Vacuum bars hang from a gripper on sprung rods, and this piece ties two rods to a bar. The bar is 140 mm wide. Its top is flat over 130 mm, between 5 mm bevels, and has two lengthwise slots for M8 nuts, 48 mm either side of its centre line. The rods stand upright over the centre of the piece, 35 mm either side of that line. Each ends in an M12 thread 16 mm long, under a hexagon 22 mm across flats that seats on top. One piece carries about 360 N at rest, and several times that when the arm jerks. It should be possible to shift it along the bar. 240 a year.

A plain block of 6061, milled from flat bar, is enough: 70 mm along the bar, 130 across and 18 thick. The thickness takes the whole 16 mm of the rods' M12 thread, so the hexagons pull up tight on the top face.

Two M8 screws into slot nuts hold the block and let it slide when loosened. In line with the rods they would lie only 13 mm from them, under the hexagons. So they sit 22 mm off to either side, one in each slot, on a diagonal. That leaves about 5 mm between a counterbore and the hexagon's corners, and the diagonal also resists twisting. The heads are sunk 9 mm and stay below the surface.

The block ends 5 mm inside each edge of the bar, and its corners have a 4 mm radius.

The model, in CadQuery:

```python
"""Plunger block."""

import cadquery as cq

BAR_W = 140
BAR_SLOT_Y = 48
PLUNGER_PAIR = 35
PLUNGER_ROD = 12
BLOCK_T = 18
BLOCK_W = 70
CLEARANCE = {3: 3.4, 4: 4.5, 5: 5.5, 6: 6.6, 8: 9, 10: 11, 12: 13.5, 16: 17.5, 20: 22, 24: 26}
COUNTERBORE = {4: 8, 5: 10, 6: 11, 8: 15, 10: 18, 12: 20, 16: 26, 24: 48}

BLOCK_BOLTS = ((-22, -BAR_SLOT_Y), (22, BAR_SLOT_Y))
BOLT_D = 8
BOLT_GRIP = 9

block = (
    cq.Workplane("XY")
    .rect(BLOCK_W, BAR_W - 10)
    .extrude(BLOCK_T)
    .edges("|Z")
    .fillet(4)
)

# clearance and head seats for the block bolts
block = (
    block.faces(">Z")
    .workplane(origin=(0, 0, BLOCK_T))
    .pushPoints(BLOCK_BOLTS)
    .cboreHole(CLEARANCE[BOLT_D], COUNTERBORE[BOLT_D], BLOCK_T - BOLT_GRIP)
)

# plunger rods
block = (
    block.faces(">Z")
    .workplane(origin=(0, 0, BLOCK_T))
    .pushPoints([(0, -PLUNGER_PAIR), (0, PLUNGER_PAIR)])
    .hole(PLUNGER_ROD)
)

result = block
```
